Design the moving seat of a drone's tilting motor. Datum: middle of the motor's seat; x left, y aft, z up.

The motor is 28 mm across, runs hot and is held by M3 screws at (±5.66, ±5.66), same signs, and (±6.72, ∓6.72). Its shaft needs a 7 mm hole. It pulls up with 9.5 N.

The cradle turns about an axis along x at y −4, z −14.5, 10° aft and 90° forward. On the −x side a servo horn drives it: hub 6.6 mm across, arm pointing up, 12 mm from the axis to its tip and tapering from 5 to 4 mm wide, between x −9.7 and −13.2, with an M2 screw from outside. Stall torque is 0.52 N m. On the other side sits a flanged bearing, 6 mm across and 2.5 mm wide, its flange from x 12.2 to 12.8.

The fixed housing's top is at z −8.8 and reaches y 20, 24 mm wide. Beside the axis it is cut back to x −9.3 and 11.7, with room for a radius of 5.4 mm round the axis through the whole tilt. Three motor leads, a 3.6 mm bundle, must stay clear of the blades. Eighty a year.

A 3 mm deck carries the motor, with a rim 8.5 mm deep and 1.6 mm thick to stiffen it. At 10° aft the rim's rear would strike the housing, so its wall is removed there over 25 mm; the deck itself stays clear.

Two ears, 10 mm wide, hang down to the axis, each with a gusset outside. One has a slot shaped to the horn with 0.05 mm play per side, open below so that the cradle drops over it. Stall bends this ear with 520 N mm; over about 80 mm³ that is 6.5 MPa. This acts across the layers and is low enough. The other ear's bore is reamed to 6 H7, and the bearing's flange rests on its inner face.

An eye at the rear corner takes the leads and turns them downward. Its bore is 3.8 mm, 0.2 mm wider than the bundle, so a drop of silicone adhesive must hold them there; otherwise their slack can creep up to the spinning motor.

ASA, for the motor's heat, printed on the motor's seat with the ears up.

The model, in build123d:

```python
"""Tilt cradle."""

import math
from build123d import *

M3_CLEAR = 3.4
M2_CLEAR = 2.4
MOTOR_SHAFT = 6
MOTOR_PITCH = (16, 19)  # 2212 motor base, four M3
MOTOR_HOLES = [(way * p / 2 * math.sqrt(0.5), way * k * p / 2 * math.sqrt(0.5)) for p, k in zip(MOTOR_PITCH, (1, -1)) for way in (1, -1)]
RIM_R, RIM_H, RIM_DECK, RIM_WALL, RIM_HEEL = 20, 8.5, 3, 1.6, 14
POST_HALF = 12
POST_BACK = 20
PHASES_D = 3.6
EYE_AT, EYE_D = (-17.5, 18.5), 7.6  # holds the leads on a tilting rim
TILT_Y = -4
TILT_Z = -14.5
EAR_R, EAR_OUT = 5, 15
TILT_SERVO_X, BEARING_X = -8.7, 12.2
BEARING_D = 6
BEARING_LIP = 0.6
EAR_IN = BEARING_X + BEARING_LIP
SLIM_HORN_Z = 1
SLIM_HORN_TOP = 4.5
SLIM_HUB = 6.6
SLIM_PIN_R = 10
ADD = Mode.ADD
CUT = Mode.SUBTRACT
LOW = (Align.CENTER, Align.CENTER, Align.MIN)
X, Y, Z = Vector(1, 0, 0), Vector(0, 1, 0), Vector(0, 0, 1)


def block(xs, ys, zs, mode=ADD):
    """A box between limits."""
    with Locations((sum(xs) / 2, sum(ys) / 2, sum(zs) / 2)):
        Box(*(abs(b - a) for a, b in (xs, ys, zs)), mode=mode)


def span(middle, size):
    return middle - size / 2, middle + size / 2


def rod(start, way, d, length, mode=ADD, end_d=None):
    """A round boss or hole from a point along a direction; with end_d, a cone."""
    with Locations(Plane(origin=start, z_dir=way)):
        Cylinder(d / 2, length, align=LOW, mode=mode) if end_d is None else Cone(d / 2, end_d / 2, length, align=LOW, mode=mode)


def bore(start, way, d, length, lead=0.4):
    """A hole with a lead-in chamfer at its mouth."""
    rod(start, way, d, length, CUT)
    rod(Vector(start) - Vector(way) * 0.2, way, d + 2 * lead + 0.4, lead + 0.4, CUT, d - 0.4)


def outline(plane, points):
    return Face(Wire.make_polygon([plane.from_local_coords(p) for p in points]))


def across(x, z=0, roll=0):
    """A plane across the x axis: its own x runs aft."""
    return Plane(origin=(x, 0, z), x_dir=Y, z_dir=(math.cos(math.radians(roll)), 0, math.sin(math.radians(roll))))


def rim_outline(z, heel, wall=0):
    with BuildSketch(Plane.XY.offset(z)) as rim:
        r, heel = RIM_R - wall, heel - wall
        touch = math.atan2(r, heel) - math.acos(r / math.hypot(r, heel))
        x, y = r * math.cos(touch), r * math.sin(touch)
        with BuildLine():
            Polyline((x, y), (heel, r), (-heel, r), (-x, y))
            ThreePointArc((-x, y), (0, -r), (x, y))
        make_face()
        fillet(rim.vertices().group_by(Axis.Y)[-1], 5 - wall)
    return rim.sketch


def rim_blank(heel):
    with BuildPart() as rim:
        extrude(rim_outline(0, heel), -RIM_H)
        chamfer(rim.faces().sort_by(Axis.Z)[-1].edges(), 1)
        extrude(rim_outline(-RIM_DECK, heel, RIM_WALL), -RIM_H, mode=CUT)
        for x, y in MOTOR_HOLES:
            rod((x, y, 0), -Z, M3_CLEAR, RIM_DECK, CUT)
    return rim.part


def horn_outline(hub, reach, play=0):
    with BuildSketch() as arm:
        Circle(hub / 2 + play)
        Polygon((0, -2.5 - play), (reach, -1.9 - play), (reach, 1.9 + play), (0, 2.5 + play), align=None)
        with Locations((reach, 0)):
            Circle(2 + play)
    return arm.sketch


slot_end = TILT_SERVO_X - SLIM_HORN_TOP
with BuildPart() as cradle:
    add(rim_blank(RIM_HEEL))
    rod((0, 0, 0), -Z, MOTOR_SHAFT + 1, RIM_DECK, CUT)
    block(span(0, 2 * POST_HALF + 1), (POST_BACK - 8, RIM_R + 1), (-RIM_H - 1, -RIM_DECK), CUT)  # clears the fixed housing when tilted aft
    rod((*EYE_AT, 0), -Z, EYE_D, RIM_H)  # turns the motor's leads downward, away from the blades
    bore((*EYE_AT, 0), -Z, PHASES_D + 0.2, RIM_H, 0.6)
    for inner, way in ((TILT_SERVO_X - SLIM_HORN_Z, -1), (EAR_IN, 1)):  # ears
        with BuildSketch(across(inner)):
            with Locations((TILT_Y, TILT_Z)):
                Circle(EAR_R)
                Rectangle(2 * EAR_R, -TILT_Z - 1.5, align=(Align.CENTER, Align.MIN))
        extrude(amount=EAR_OUT - abs(inner), dir=way * X)
        gusset = [(way * x, z) for x, z in ((EAR_OUT, -1.5), (EAR_OUT + 2.5, -1.5), (EAR_OUT + 2.5, -RIM_H), (EAR_OUT, -RIM_H - 2.5))]
        extrude(outline(Plane.XZ.offset(-TILT_Y), gusset), EAR_R, both=True)
    with BuildSketch(across(slot_end)):  # the horn slides in from below and drives by its flanks
        with Locations((TILT_Y, TILT_Z)):
            add(horn_outline(SLIM_HUB, SLIM_PIN_R, 0.05), rotation=90)
            Rectangle(SLIM_HUB + 0.1, 2 * EAR_R, align=(Align.CENTER, Align.MAX))
    extrude(amount=SLIM_HORN_TOP - SLIM_HORN_Z + 0.1, mode=CUT)
    rod((-EAR_OUT, TILT_Y, TILT_Z), X, M2_CLEAR - 0.2, 3, CUT)
    rod((-EAR_OUT, TILT_Y, TILT_Z), X, 4.5, 1.25, CUT, 2)
    bore((EAR_IN, TILT_Y, TILT_Z), X, BEARING_D, EAR_OUT - EAR_IN + 1, 0.1)

result = cradle.part
```
